This is the front shell of an LC fibre plug, a million a year, used indoors at up to 85% humidity; it enters a 4.69 mm square port for 12.1 mm and latches there against 72 N. Measured back from its nose face, it needs a 4.47 mm square outside, a 3.1 mm bore 3.4 mm deep, and a latch with catch faces at 8.6 mm, ears 4.3 mm wide and 5.05 mm above the axis, a root 3.3 mm wide topping out at 3.4 mm, and a 2.3 mm tail that a finger bar presses at 12.6 to 13.1 mm from 6.5 mm height, sinking the ears 1.5 mm. Inside, it seats a sprung ferrule flange (2 mm nose, 45° cone from 3.8 mm, 2.7 mm hexagon to 5.6 mm) that slides back 1 mm without turning, and holds a rear body 3.24 mm square at 6.6 mm, widening to 3.35 mm at its 4.47 mm square shoulder at 12.65 mm, with side barbs 1.7 mm high, 3.9 to 4.3 mm across, their rear faces at 9.65 mm, and a 0.9 mm wide top key from 4.9 mm.

The latch must bend for release yet carry 72 N in compression. Its root is therefore a straight strut about 0.64 mm thick and 3.3 mm wide: 72 / 2.1 mm² ≈ 34 MPa before bending. Behind it the tail is thicker, so bending stays in the root.

The material is V-0 polyetherimide, which yields at about 100 MPa and takes up little water. V-0 polyamide 6 takes the bending too, but at 85% humidity it yields at about 40 MPa or less, so the strut's 34 MPa would leave almost nothing for bending, and the latch couldn't be relied on for 72 N. A thrust along the strut from the middle of the catch faces lies 0.15 mm off the strut's axis, which adds 72 × 0.15 / 0.225 mm³ ≈ 48 MPa: 82 MPa in all. Sinking the ears 1.5 mm turns the latch by 1.5 / 4.6 ≈ 0.33 rad over 2.6 mm of strut, and strains its surface by 0.32 × 0.33 / 2.6 ≈ 4%; polyetherimide yields at about 7%. It must be dried before moulding, and the mould runs at about 150 °C and is cut for a shrinkage of about 0.6%. The housing is injection moulded with halves that part sideways, so the latch gap, ears and 1.1 × 1.8 mm barb windows all open to the sides. Two cores meet at the cone seat. Behind the seat, a 2.85 mm hexagon pocket guides the flange.

Walls of about 0.5 mm could not stretch over the barbs as a closed square. A 1 mm split in the roof, round-ended at 4.4 mm, lets them spread and takes the key; the floor stays closed. The gate sits on a flat sunk 0.2 mm into the underside, so its stub stays clear of the port.

The model, in CadQuery:

```python
"""Housing, in V-0 polyetherimide: the latch's strut needs its strength in damp air."""

from math import cos, radians, tan
import cadquery as cq

FRAME, FRAME_R, NOSE_CHAMFER = 4.47, 0.4, 0.25
NOSE_BORE, NOSE_DEPTH = 3.1, 3.4
CATCH = 8.6
ROOT_X, ROOT_W, ROOT_HEIGHT, TAIL_W, LATCH_ANGLE = 1.2, 3.3, 5.65, 2.3, 14
EAR_X, EAR_CREST, EAR_W, EAR_Z, EAR_T = 6.5, 0.7, 4.3, 5.05, 0.8
HALF = FRAME / 2
ROOT_Z = ROOT_HEIGHT - HALF
PLAY = 0.05
SNAP_PLAY = 0.15
DRAFT = 0.5
EDGE_R = 0.3
HOUSING_L, LATCH_END, KNOB_L, KNOB_Z, TAIL_Z = 12.5, 13.1, 1.6, 6.4, 5.45
GAP_X, GAP_H, KNEE_X, KNEE_R, WAIST = 2.8, 0.5, 2.9, 3, (5.3, 3.35)
GAP_Z = HALF + GAP_H
WINDOW_X, WINDOW_L, WINDOW_H, WINDOW_R = 9.1, 1.1, 1.8, 0.25
DIMPLE_X, DIMPLE_D, DIMPLE_DEPTH = 7.2, 1.6, 0.05
GATE_X, GATE_FLAT, GATE_SINK = 4, 1.4, 0.2  # a flat across the underside keeps the gate's stub off the port
SEAT_D, POCKET_AF, SOCKET, SOCKET_R = 2.2, 2.85, 3.35, 0.4
SPLIT_X, SPLIT_W = 4.4, 1  # in the roof, under the latch: lets the walls spread over the rear body's barbs
CONE_X = 3.8
FLANGE_END = 5.6
BARREL_NOSE_D = 2
TRAVEL = 1
BODY_X = FLANGE_END + TRAVEL


def rod(d, start, end):
    """A round boss or bore on the plug's axis."""
    return cq.Workplane("YZ", origin=(start, 0, 0)).circle(d / 2).extrude(end - start)


def hex_cone(across_flats, tip_d, start, end):
    """A hexagon that begins in a 45 degree cone: the seat and pocket for the ferrule's flange."""
    length = end - start
    cone = cq.Solid.makeCone(tip_d / 2, tip_d / 2 + length, length, cq.Vector(start, 0, 0), cq.Vector(1, 0, 0))
    return (
        cq.Workplane("YZ", origin=(start, 0, 0))
        .polygon(6, across_flats / cos(radians(30)))
        .extrude(length)
        .intersect(cq.Workplane(obj=cone))
    )


def rising(start, x):
    """In the latch's side view, the point at x on the line that rises from start at the latch's angle."""
    return x, start[1] + (x - start[0]) * tan(radians(LATCH_ANGLE))


def side_view(width):
    """The latch's side view, placed so that extruding by width centres the part on the plug's axis."""
    return cq.Workplane("XZ", origin=(0, width / 2, 0))


def housing_room():
    """Cone seat, hexagon pocket, the socket for the rear body with its lead-in, and the split in its roof."""
    outline = cq.Sketch().rect(SOCKET, SOCKET).vertices().fillet(SOCKET_R)
    socket = (
        cq.Workplane("YZ", origin=(BODY_X - SNAP_PLAY, 0, 0))
        .placeSketch(outline)
        .extrude(HOUSING_L - BODY_X + SNAP_PLAY, taper=-DRAFT)
    )
    lead_in = (
        cq.Workplane("YZ", origin=(HOUSING_L - EDGE_R, 0, 0))
        .placeSketch(outline)
        .extrude(EDGE_R, taper=-30)
    )
    split = (
        cq.Workplane("XY", origin=(SPLIT_X, 0, 0))
        .box(HOUSING_L - SPLIT_X, SPLIT_W, HALF, centered=(False, True, False))
        .edges("|Z").edges("<X").fillet(SPLIT_W / 2 - PLAY)
    )
    return (
        rod(SEAT_D, NOSE_DEPTH, BODY_X)
        .union(hex_cone(POCKET_AF, SEAT_D, CONE_X + (SEAT_D - BARREL_NOSE_D) / 2, BODY_X))
        .union(socket)
        .union(lead_in)
        .union(split)
    )


knee, step, catch = (KNEE_X, ROOT_Z), (EAR_X, WAIST[1]), (CATCH, EAR_Z)
ramp = [rising(knee, EAR_X), rising(catch, CATCH - EAR_CREST)]

frame = (
    cq.Workplane("XY")
    .box(HOUSING_L, FRAME, FRAME, centered=(False, True, True))
    .edges("|X").fillet(FRAME_R)
    .faces("<X").edges().chamfer(NOSE_CHAMFER)
)

# Latch: a wide root that bends when pressed and is a straight strut under a pull, a stiff narrow tail with its knob, and the ears
root = (
    side_view(ROOT_W)
    .polyline([(GAP_X, HALF), (ROOT_X, HALF), (ROOT_X, ROOT_Z), knee, ramp[0], step, WAIST, (GAP_X, GAP_Z)])
    .threePointArc((GAP_X - GAP_H / 2, HALF + GAP_H / 2), (GAP_X, HALF))
    .close()
    .extrude(ROOT_W)
    .edges(cq.selectors.NearestToPointSelector((ROOT_X, 0, ROOT_Z))).fillet(EDGE_R)
    .edges(cq.selectors.NearestToPointSelector((KNEE_X, 0, ROOT_Z))).fillet(KNEE_R)
)
tail = (
    side_view(TAIL_W)
    .polyline([step, (LATCH_END, TAIL_Z), (LATCH_END, KNOB_Z), (LATCH_END - KNOB_L, KNOB_Z),
               rising(catch, LATCH_END - KNOB_L), *reversed(ramp)])
    .close()
    .extrude(TAIL_W)
    .faces(">Z").edges("|Y").fillet(EDGE_R)
)
ears = (
    side_view(EAR_W)
    .polyline([(EAR_X, ramp[0][1] - EAR_T / 2), (CATCH, EAR_Z - EAR_T), catch, *reversed(ramp)])
    .close()
    .extrude(EAR_W)
)

window = (
    cq.Workplane("XY", origin=(WINDOW_X, 0, 0))
    .box(WINDOW_L, FRAME, WINDOW_H)
    .edges("|Y").fillet(WINDOW_R)
)
dimple = (
    cq.Workplane("XZ", origin=(DIMPLE_X, HALF + DIMPLE_DEPTH, 0))
    .circle(DIMPLE_D / 2)
    .extrude(2 * DIMPLE_DEPTH)
)
gate = cq.Workplane("XY", origin=(GATE_X, 0, -HALF)).box(GATE_FLAT, FRAME, 2 * GATE_SINK)

result = (
    frame
    .union(root)
    .union(tail)
    .union(ears)
    .cut(rod(NOSE_BORE, 0, NOSE_DEPTH))
    .cut(housing_room())
    .cut(window)
    .cut(dimple)
    .cut(gate)
)
```
